- Toothed wheel that drives a rubber track on a slow farm machine.
- Datum: the drive axis and the track's middle plane.
- Track: 72 mm pitch, 20 mm thick, its cords 11 mm outside its inner face. Windows are 38 mm along and 25 mm across. Guide lugs leave 28 mm between them.
- Speed: 35 rpm must give 1.2 km/h.
- Hub: 64 mm diameter, with a 72 mm shoulder 10 mm inboard of the middle plane.
- Torque: up to 450 N m, either way, when the track slips.
- Runs in mud and grit with no lubrication.
- Quantity: 600 a year.

1.2 km/h is 20 m a minute. At 35 rpm and 72 mm pitch that asks for eight teeth. Their pitch circle must lie on the cords, at 91.7 mm radius, so the track's inner face rests on a rim of 80.7 mm.

The wheel is a flat profile, plasma-cut from 20 mm S355, with its bore milled to 64.4 mm so that it slips over the hub for welding. 20 mm leaves 2.5 mm on each side in the windows and 4 mm to the guide lugs.

Teeth taper from 29 mm at the rim to 16 mm at the tip, which has 5 mm radii to help it enter. At 98 mm radius the tip stays 2.7 mm inside the track's outer face. If one tooth takes the whole 450 N m at its tip, it bends at about 28 MPa, so wear will end its life, not strength.

CAD program (CadQuery, mm):

```python
"""Sprocket, about the drive axis; z = 0 is its inboard face, 10 mm inboard of the track's middle plane."""

import math
import cadquery as cq

TRACK_PITCH = 72
CORD_DEPTH = 11
SPROCKET_TEETH = 8
SPROCKET_T = 20
SPROCKET_TIP_R = 98
SPROCKET_R = SPROCKET_TEETH * TRACK_PITCH / math.tau - CORD_DEPTH
SPROCKET_HUB_D = 64

stock = 0

tooth = (
    cq.Workplane("XY")
    .polyline([(SPROCKET_R - 6, -17), (SPROCKET_TIP_R, -8), (SPROCKET_TIP_R, 8), (SPROCKET_R - 6, 17)])
    .close()
    .extrude(SPROCKET_T)
    .edges("|Z and >X")
    .fillet(5)
)

sprocket = cq.Workplane("XY").circle(SPROCKET_R).extrude(SPROCKET_T)
for i in range(SPROCKET_TEETH):
    sprocket = sprocket.union(tooth.rotate((0, 0, 0), (0, 0, 1), i * 360 / SPROCKET_TEETH))

bore = cq.Workplane("XY").circle(SPROCKET_HUB_D / 2 + 0.2 - stock).extrude(SPROCKET_T)

result = sprocket.cut(bore)
```
